This is the structural channel of one handle of folding pliers. Take the handle pivot as datum, x along the handle, y toward the open side. A 5.52 mm pivot barrel crosses it there, and the jaw's tang with its spacers fills 11.2 mm between the walls. The jaw's shoulder, 6.2 mm wide, stands at x -1.5 and y -6.5 to -7.5, and takes 3,000 N in a hard squeeze. A hammer shank 11.2 mm thick enters the far end, with M3 screws at (73.9, 3.35) on both sides and (66, 1.5) at the back. Its shoulder faces x 82.4. A whistle snaps in at (61.5, 5.2), its 5.2 mm spine lying through the web from x 24.6. A catch spring for the jaw's tang lies on the web's inside, held by a 2 mm rivet at x 17.3. A saw turns 1.8 mm outside the front wall, on a 0.8 mm washer and the 1 mm ear of a plate that covers the shut saw. Open, it must lock at its tang, near (3.8, -4.5), against 840 N, with thumb release. It gets wet; 50,000 a year.

The frame needs a stiff channel and a spring, and 1 mm strip of 420 stainless at 48 HRC gives both. A progressive die makes it at this volume, and the pivot holes are bored in line.

The web's end is the stop for the jaw: 3,000 N over 6.2 x 1 mm is 480 MPa. The walls stand 11.3 mm apart, so the pivot can draw them onto the 11.2 mm stack.

The saw's lock is a leaf cut from the front wall, 29 mm long and 4.6 mm wide, bent outward. It springs behind the open tang. The die sets it at 7.7°, so that its tip stands 3.9 mm out when free, and the model shows it so. The part-open saw presses it to 3.2°, with its tip 1.6 mm out; set only so far, it would end 0.2 mm short of the saw and not lock. Its tip widens into a thumb tab, so the front bend is cut away beside it. The neck left between that gap and the stop is 5.5 mm wide at the wall and flares into the web, because it carries part of the squeeze. A small dimple on the leaf holds the saw shut.

A 5.6 mm slot in the web takes the whistle's spine, and two 1.8 mm holes take its barbs.

The model, in FreeCAD:

```python
"""Left frame."""

import FreeCAD as App
import Part
from FreeCAD import Vector
from math import asin, atan2, cos, degrees, pi, radians, sin, sqrt, tan

WEB_END = -1.5
SHEET, BEND_R, BEND_K, SLIT = 1, 1.5, 0.43, 1.2
TOOL_T, SHIM_T, TIP_ROOM = 2, 0.2, 2.5
BLADE_T, WASHER_T = 2.2, 0.8
INSIDE = 4 * (TOOL_T + SHIM_T) + TIP_ROOM
Z_IN = INSIDE / 2
Z_WALL = Z_IN + SHEET
Z_BLADE = Z_WALL + SHEET + WASHER_T
WEB = -7.5
WALL_Y = WEB + SHEET + BEND_R
Z_WEB = Z_IN - BEND_R
BEND_END = WALL_Y - radians(90) * (BEND_R + BEND_K * SHEET)  # where the web begins in a wall's flat
M3_HOLE = 3.4
PIVOT_BORE = 7 / 32 * 25.4
HAMMER_SCREWS = [(73.9, 3.35), (66, 1.5)]
LEFT_WEB = 60
FLARE = [(-3, WALL_Y), (WEB_END, -6.3, 3.3)]  # a wall's edge runs on round the bend, and sweeps into the stop
WALL_TOP = [(-6.3, 7.3, 3.3), (-6.2, -2.2, 4), FLARE[0]]
LEFT_WALL = [*WALL_TOP, (LEFT_WEB, WALL_Y), (61.6, WALL_Y, 0.5), (61.6, -6.7, 0.5), (82.4, 4.5, 1.8), (82.4, 7.5, 1.8)]
LEAF_ROOT, LEAF_SIDES, LEAF_NOSE = 33, (-2.6, 2), 5.5  # the blade's lock leaf, joined to the wall only at its root; its slits stop short under the plate, so that it doesn't buckle
LEAF_TAB = 14.5  # its tip widens into a thumb tab, which ends where the wall's bend begins
LEAF_END = [(3.7, -3.9), (3.93, WALL_Y)]  # it meets the tang near the rim, and is square to the line to the root
LEAF = [(LEAF_ROOT + SLIT, LEAF_SIDES[1]), (LEAF_NOSE, LEAF_SIDES[1], 0.6), (LEAF_NOSE, -1.9, 3), LEAF_END[0], (*LEAF_END[1], 0.1),
        (LEAF_TAB, WALL_Y, 0.6), (LEAF_TAB, -3.9, 0.6), (16.8, LEAF_SIDES[0], 2), (LEAF_ROOT + SLIT, LEAF_SIDES[0])]
TAB_FROM, TAB_TO = LEAF_END[0][0] - SLIT, LEAF_TAB + SLIT  # the front bend is cut away between these
TAB_ROOM = [(TAB_FROM, LEAF_END[0][1]), (TAB_FROM, -5.8, 1.8), (6.2, BEND_END, 10), (TAB_TO, BEND_END, 2.8),
            (TAB_TO, LEAF_END[0][1])]  # the neck beside it carries the squeeze, and widens into the web
DIMPLE = (7.4, 0)
DIMPLE_SIZE = (1.3, 0.35)
LEAF_L = LEAF_ROOT - LEAF_END[1][0]
LEAF_OUT = Z_BLADE + BLADE_T - 0.1 - Z_WALL  # free, its tip stands out almost to the blade's far face
LEAF_RISE = degrees(atan2(LEAF_OUT, (LEAF_L**2 - LEAF_OUT**2) ** 0.5))  # as the die sets it, free of the blade
CATCH_RIVET_AT = (17.3, 0)
CATCH_HOLE = 2.1
ROD_SLOT, SNAP_AT, SNAP_D = (24, 5.6), (61.5, 5.2), 1.8


def outline(corners):
    """The closed wire through a list of corners, each with an optional radius."""
    points, runs = [Vector(*c[:2]) for c in corners], []
    for k, (corner, point) in enumerate(zip(corners, points)):
        before, after = (points[k - 1] - point).normalize(), (points[(k + 1) % len(points)] - point).normalize()
        radius, half = (*corner, 0)[2], before.getAngle(after) / 2
        reach, crown = radius / tan(half), radius / sin(half) - radius
        runs.append([point + before * reach, point + (before + after).normalize() * crown, point + after * reach] if radius else [point])
    edges = []
    for run, following in zip(runs, runs[1:] + runs[:1]):
        if len(run) == 3:
            edges.append(Part.Arc(*run).toShape())
        edges.append(Part.makeLine(run[-1], following[0]))
    return Part.Wire(edges)


def plate(corners):
    """A piece of sheet, lying on the XY plane."""
    return Part.Face(outline(corners)).extrude(Vector(0, 0, SHEET))


def leaf_slit():
    """The cut round the lock leaf; beside its tab, it runs on through the bend."""
    end = LEAF_ROOT + SLIT / 2
    beyond = Part.makeBox(10, 20, 20, Vector(end, -10, -10))
    round_ends = [
        Part.makeCylinder(SLIT / 2, SHEET, Vector(end, y, 0))
        for y in (LEAF_SIDES[0] - SLIT / 2, LEAF_SIDES[1] + SLIT / 2)
    ]
    around = Part.Face(outline(LEAF)).makeOffset2D(SLIT).extrude(Vector(0, 0, SHEET))
    return around.fuse(plate(TAB_ROOM)).cut(plate(LEAF)).cut(beyond).fuse(round_ends)


def rod_slot():
    slot = Part.makeBox(40, SHEET, ROD_SLOT[1], Vector(ROD_SLOT[0], WEB, -ROD_SLOT[1] / 2))
    return slot.makeFillet(0.8, [e for e in slot.Edges if e.BoundBox.YLength > SHEET / 2])


def dimpled_leaf(shape, thickness, root, rise, at, size):
    """A spring that points toward the pivot, bent up at its root."""
    top, height = size
    bump, hollow = [
        Part.makeCone(top / 2 + height, top / 2, height, Vector(*at, z))
        for z in (thickness, 0)
    ]
    leaf = Part.Face(outline(shape)).extrude(Vector(0, 0, thickness))
    return leaf.fuse(bump).cut(hollow).rotated(Vector(root, 0, 0), Vector(0, 1, 0), rise)


def round_bend(point, depth):
    """A point of the wall's flat, carried round the front bend to a plane square to the bend's middle."""
    turn = -asin((point.y - WALL_Y + BEND_R) / (BEND_R * sqrt(2)))
    r, angle = depth / cos(turn), turn + pi / 4
    return Vector(point.x, WALL_Y - r * sin(angle), Z_WEB + r * cos(angle))


def spline(points, steps):
    curve = Part.BSplineCurve()
    curve.interpolate(Points=points, Parameters=steps)
    return curve.toShape()


def carried(flat):
    """A piece of the wall's flat, carried round the front bend; it stands out past both faces of the sheet."""
    steps = [k / 80 for k in range(81)]
    near, far, sides = [], [], []
    for edge in outline(flat).Edges:
        first, last = edge.ParameterRange
        points = [edge.valueAt(first + (last - first) * t) for t in steps]
        inner, outer = [[round_bend(p, depth) for p in points] for depth in (BEND_R / 2, 2 * BEND_R)]
        run = points[-1] - points[0]
        if min(abs(run.x), abs(run.y)) < 1e-6:  # along the bend or square to it, the side is flat
            near.append(Part.makeLine(inner[0], inner[-1]))
            far.append(Part.makeLine(outer[0], outer[-1]))
            sides.append(Part.Face(Part.makePolygon([inner[0], inner[-1], outer[-1], outer[0], inner[0]])))
        else:
            near.append(spline(inner, steps))
            far.append(spline(outer, steps))
            sides.append(Part.makeRuledSurface(near[-1], far[-1]))
    ends = [Part.Face(Part.Wire(edges)) for edges in (near, far)]
    return Part.makeSolid(Part.makeShell(ends + sides))


def bend_flat(web_end):
    """The strip between a wall and the web, in the wall's flat, with some to spare at the wall and the far end."""
    (x, y), corner = FLARE[0], FLARE[1]
    x, y = x + 0.3 * (x - corner[0]), y + 0.3 * (y - corner[1])
    return [(x, y), corner, (WEB_END, BEND_END), (web_end + 1, BEND_END), (web_end + 1, y)]


def bent(web_end):
    """That strip, laid round the front bend."""
    start = FLARE[0][0] - 1
    section = Part.Face(Part.makePolygon([
        Vector(start, WALL_Y, Z_IN),
        Vector(web_end, WALL_Y, Z_IN),
        Vector(web_end, WALL_Y, Z_WALL),
        Vector(start, WALL_Y, Z_WALL),
        Vector(start, WALL_Y, Z_IN),
    ]))
    bend = section.revolve(Vector(0, WALL_Y, Z_WEB), Vector(1, 0, 0), 90)
    return bend.common(carried(bend_flat(web_end)))


def through(at, d):
    """A hole through both walls."""
    return Part.makeCylinder(d / 2, 2 * Z_WALL, Vector(*at, -Z_WALL))


def channel(wall, web_end):
    """Two walls and a web, whose end is the stop for the tang. The lock leaf is cut from the front wall and bent toward the blade."""
    leaf = [(min(x, LEAF_ROOT), y, *r) for x, y, *r in LEAF]
    bend = bent(web_end)
    tab_room = [(x, min(y, WALL_Y + 0.4), *r) for x, y, *r in TAB_ROOM]
    bends = [bend.cut(carried(tab_room)), bend.mirror(Vector(0, 0, 0), Vector(0, 0, 1))]
    front = plate(wall).cut(leaf_slit()).cut(plate(leaf)).translated(Vector(0, 0, Z_IN))
    back = plate(wall).translated(Vector(0, 0, -Z_WALL))
    web = Part.makeBox(web_end - WEB_END, SHEET, 2 * Z_WEB, Vector(WEB_END, WEB, -Z_WEB))
    web = web.cut(Part.makeCylinder(CATCH_HOLE / 2, SHEET, Vector(CATCH_RIVET_AT[0], WEB, CATCH_RIVET_AT[1]), Vector(0, 1, 0)))
    bore = through((0, 0), PIVOT_BORE)
    frame = front.cut(bore).fuse(back.cut(bore)).fuse(web)
    for bend in bends:
        frame = frame.fuse(bend)
    spring = dimpled_leaf(leaf, SHEET, LEAF_ROOT, LEAF_RISE, DIMPLE, DIMPLE_SIZE)
    return frame.fuse(spring.translated(Vector(0, 0, Z_IN)))


frame = channel(LEFT_WALL, LEFT_WEB).cut(rod_slot())
for at, d in ((HAMMER_SCREWS[0], M3_HOLE), (SNAP_AT, SNAP_D)):
    frame = frame.cut(through(at, d))
frame = frame.cut(Part.makeCylinder(M3_HOLE / 2, SHEET, Vector(*HAMMER_SCREWS[1], -Z_WALL)))

result = frame.removeSplitter().mirror(Vector(0, 0, 0), Vector(0, 0, 1))
Part.show(result)
```
